- Purpose: one of nine pins on the inner face of a track sprocket that push the rubber track's lugs along.
- Datum: the sprocket disc's inner face.
- Disc: 10 thick, with 8.4 mm holes on a radius of 78. An M8 screw of class 8.8 comes through from the far side and stands 14 mm out of the face. It can only be turned from there.
- Lugs: between 5 and 32 mm from the face. With the track wrapped round the sprocket, the tips of neighbouring lugs are about 26 mm apart.
- A wheel's rim passes 35 mm from the face.
- Load: 1.2 kN sideways at 16 mm from the face, if one pair of pins takes the peak torque alone.
- Grit, mud and water.
- Annual quantity 3,600.

The pin is a C45 sleeve, 14 mm across and 26 long, tapped M8 right through so that the screw clamps it to the disc. It covers 21 mm of the lug's width and stops 9 mm short of the passing wheel.

The peak load tries to tip it with 1.2 × 16 = 19 N m. A tightened M8 clamps with about 16 kN. On this ring-shaped foot that holds about 16 × 2.3 = 37 N m before an edge lifts, so the screw is spared most of the bending.

The last 6 mm has two flats, 12 across. A spanner there stops the pin from turning while the screw is tightened from the other side.

Each pin is turned and tapped from bar, the flats are milled, and zinc plating keeps off rust.

The model, in CadQuery:

```python
"""Inner drive pin."""

import cadquery as cq

PIN_D = 14
PIN_L = 26
PIN_FLATS = 12


def pin_sleeve(bore):
    return (
        cq.Workplane("XY")
        .circle(PIN_D / 2)
        .extrude(PIN_L)
        .edges("%CIRCLE")
        .chamfer(0.3)
        .faces(">Z")
        .workplane()
        .hole(bore)
    )


pin = (
    pin_sleeve(8)  # M8
    .copyWorkplane(cq.Workplane("XY", origin=(0, 0, PIN_L)))
    .rarray(1, PIN_FLATS + 8, 1, 2)
    .rect(PIN_D, 8)
    .cutBlind(-PIN_FLATS / 2)  # for a spanner
)

result = pin
```
